A mobile robot's battery stands in an open box between two chassis rails. This part keeps it down when the robot bumps over door sills. Datum: the top of the rails' feet, on the robot's centre line.

- Battery: 4.9 kg, 112 mm wide, its top 31.5 mm up. Its terminals leave 124 mm free lengthwise.
- A rubber pad, 3 mm thick and 97 mm long crosswise, lies between battery and part and should be squeezed slightly.
- Rail feet: M5 threads at 113 mm either side; the rails' webs begin at 132 mm.
- M8 nuts, 15 mm across corners, stand on the same feet, 26 mm ahead of these threads and 44 mm behind them.
- Cable clips stand on the same line, out to 86 mm either side and 14 mm high.
- Upward load: 50 N.
- Removable from above with hand tools. 120 a year.

The strap has to bridge the battery and the cable clips and land on the rail feet, which makes it a top hat. Its legs stand 196 mm apart outside, 10 mm clear of the clips. Its feet span 252 mm and stop 6 mm short of the rail webs.

The height is 36.1 mm. Less 2 mm of sheet, that leaves 2.6 mm over the battery for a 3 mm pad, so tightening the two M5 screws takes up 0.4 mm, partly in the rubber and partly in the strap's own bend.

It is one strip of 2 mm DC01, 30 mm wide, laser cut and folded four times. That width leaves 3.5 mm to the nearer M8 nuts. With 50 N spread over the pad, and the legs counted only as props, the middle sees 25 x (97 - 24) = 1,820 N mm. On a section of 20 mm³ that is 91 MPa, which this soft steel stands. Zinc plating is enough inside the body.

CAD program (CadQuery, mm):

```python
"""Battery strap."""

import cadquery as cq

SKIN_T = 1.5
CLEARANCE = 28  # floor to base plate
BASE_T = 6
BASE_TOP = CLEARANCE + BASE_T
CASTOR_Y = 113
FRONT_CASTOR_H = 155
BRIDGE_T = 4
BRIDGE_TOP = FRONT_CASTOR_H + BRIDGE_T
RAIL_T = 4
RAIL_FOOT_TOP = BRIDGE_TOP + RAIL_T
ARM_Y = CASTOR_Y
BATTERY = (175, 112, 155)
PAD_T = 4
STRAP_PAD_T = 3
BATTERY_Z = BASE_TOP + SKIN_T + PAD_T
STRAP_W, STRAP_T, STRAP_FEET, STRAP_TOP = 30, 2, 252, 196
PASS = {3: 3.4, 4: 4.5, 5: 5.5, 6: 6.6, 8: 9, 10: 11, 12: 13.5}
SIDES = (-1, 1)


def hat(feet, top, height, t, width):
    """A top-hat strip along y, standing on its feet."""
    foot, outer, inner = feet / 2, top / 2, top / 2 - t

    def bends(*levels):
        return lambda e: abs(e.Center().y) < outer + t / 2 and any(abs(e.Center().z - z) < 0.01 for z in levels)

    return (
        cq.Workplane("YZ")
        .polyline([
            (-foot, 0), (-inner, 0), (-inner, height - t), (inner, height - t), (inner, 0), (foot, 0),
            (foot, t), (outer, t), (outer, height), (-outer, height), (-outer, t), (-foot, t),
        ])
        .close()
        .extrude(width / 2, both=True)
        .edges("|X").filter(bends(t, height - t)).fillet(t)
        .edges("|X").filter(bends(0, height)).fillet(2 * t)
    )


STRAP_SCREW_AT = [(0, s * ARM_Y) for s in SIDES]
STRAP_SQUEEZE = 0.4
STRAP_H = BATTERY_Z + BATTERY[2] + STRAP_PAD_T - STRAP_SQUEEZE + STRAP_T - RAIL_FOOT_TOP

strap = (
    hat(STRAP_FEET, STRAP_TOP, STRAP_H, STRAP_T, STRAP_W)
    .copyWorkplane(cq.Workplane("XY", origin=(0, 0, STRAP_T)))
    .pushPoints(STRAP_SCREW_AT)
    .hole(PASS[5], STRAP_T)
)

result = strap
```
